- Joins the two halves of a swivelling drive unit and hangs them from its rocking joint.
- Datum: swivel axis; x across, y back, z 0 at the plate's underside.
- Below: two cheeks, x ±68 to ±80, with M6 threads at (±74, ±55) and 5 mm dowels at (±74, 0).
- Above: two blocks, 70 × 16 mm, at y ±51.6, with M8 threads at x ±19 and 5 mm dowels at x ±29. The dowels' spacing varies by ±0.08 mm.
- Cables rise along the axis into a 36 mm bore.
- A 12 mm stop pin stands at (0, 105).
- Chain guards occupy the space beyond x ±66 from 82 mm ahead of or behind the axis.
- Load: 645 N up at each wheel, x ±118.5, and up to 390 N sideways at its tread, 135 mm below the plate; 750 N of pull.
- 200 a year, used indoors near the floor.

The plate is 10 mm S235, 168 mm wide and 140 mm long over the cheeks, which keeps it 12 mm clear of the guards. A tongue runs back to y 121 to carry the stop pin.

A 45 mm hole passes the cables with room round the 36 mm bore above. It is also the weakest place. If the plate took the whole wheel moment alone, 645 × 118.5 + 390 × 140 = 131,000 N mm on the 95 mm left beside the hole, not counting the tongue, gives 131,000 / 1,583 = 83 MPa.

Laser cutting gives the outline and the screw holes, and the dowel holes are reamed. Two round holes could not accept dowels whose spacing varies by 0.08 mm. Each block therefore has one round hole and one milled slot, 6 × 5.04 mm, pointing at it. The slot takes up the spacing and still stops the block from turning. The stop pin is pressed into an 11.97 mm hole. The plate is zinc plated before the dowel holes are reamed and the slots milled: 0.008 mm of zinc on each wall would take 0.016 mm off a 5 mm hole, and the dowels would jam.

CAD program (build123d, mm):

```python
"""Top plate."""

from build123d import *

def pairs(x, *ys):
    return [(side * x, y) for y in ys for side in (1, -1)]


CLEAR = {3: 3.4, 4: 4.5, 5: 5.5, 6: 6.6, 8: 9, 10: 11}
PRESSED = {4: 3.97, 5: 4.97, 6: 5.97, 12: 11.97}  # reamed holes that grip a dowel
DOWEL_SLOT = {4: (5, 4.04), 5: (6, 5.04), 6: (7, 6.04)}  # length and width of the milled slot for the second dowel of a pair
CHEEK_X = 68
CHEEK_T = 12
CHEEK_MID, CHEEK_OUT = CHEEK_X + CHEEK_T / 2, CHEEK_X + CHEEK_T
CHEEK_SCREWS = (-55, 55)
TOP_PLATE_T = 10
SPINDLE_FLAT = 42.5
CABLE_WAY = 45
ROCKER_BUSH = (14, 20, 1)
ROCKER_PLAY = 0.1
ROCKER_BLOCK, ROCKER_SCREW_X, ROCKER_DOWEL_X = (70, 16, 20), 19, 29
ROCKER_Y = SPINDLE_FLAT + ROCKER_PLAY + ROCKER_BUSH[2] + ROCKER_BLOCK[1] / 2
ROCKER_SCREWS, ROCKER_DOWELS = pairs(ROCKER_SCREW_X, -ROCKER_Y, ROCKER_Y), pairs(ROCKER_DOWEL_X, -ROCKER_Y, ROCKER_Y)
STOP_R = 105
STOP_PIN_D = 12
CUT = Mode.SUBTRACT


def outline(plane, corners):
    """A sketch through corners (u, v), or (u, v, radius) where rounded."""
    with BuildSketch(plane) as sketch:
        Polygon(*[corner[:2] for corner in corners], align=None)
        for u, v, *radius in corners:
            if any(radius):
                fillet(sketch.vertices().sort_by_distance((u, v, 0))[0], radius[0])
    return sketch.sketch


def both_sides(corners):
    return corners + [(-u, *rest) for u, *rest in reversed(corners)]


def prism(plane, corners, depth, mode=Mode.ADD):
    extrude(outline(plane, corners), depth, dir=plane.z_dir, mode=mode)


def holes(plane, diameter, points=((0, 0),), depth=None):
    with Locations(plane), Locations(*points):
        Hole(diameter / 2, depth)


def slots(plane, length, width, points, depth, mode=CUT, turn=0):
    with BuildSketch(plane) as sketch, Locations(*points):
        SlotOverall(length, width, rotation=turn)
    extrude(sketch.sketch, depth, dir=plane.z_dir, mode=mode)


def dowel_seats(plane, diameter, points, depth, turn=0):
    """Of each pair of dowels the first has a reamed hole, and the second a slot that points at it."""
    holes(plane, diameter, points[::2])
    slots(plane, *DOWEL_SLOT[diameter], points[1::2], depth, turn=turn)


with BuildPart() as plate:
    prism(Plane.XY, both_sides([(CHEEK_OUT + 4, -70, 6), (CHEEK_OUT + 4, 70, 6), (50, 70, 15), (16, STOP_R + 16, 10)]), TOP_PLATE_T)
    holes(Plane.XY, CABLE_WAY)
    holes(Plane.XY, CLEAR[6], pairs(CHEEK_MID, *CHEEK_SCREWS))
    holes(Plane.XY, CLEAR[8], ROCKER_SCREWS)
    holes(Plane.XY, 5, pairs(CHEEK_MID, 0))
    dowel_seats(Plane.XY, 5, ROCKER_DOWELS, TOP_PLATE_T)
    holes(Plane.XY, PRESSED[STOP_PIN_D], [(0, STOP_R)])

result = plate.part
```
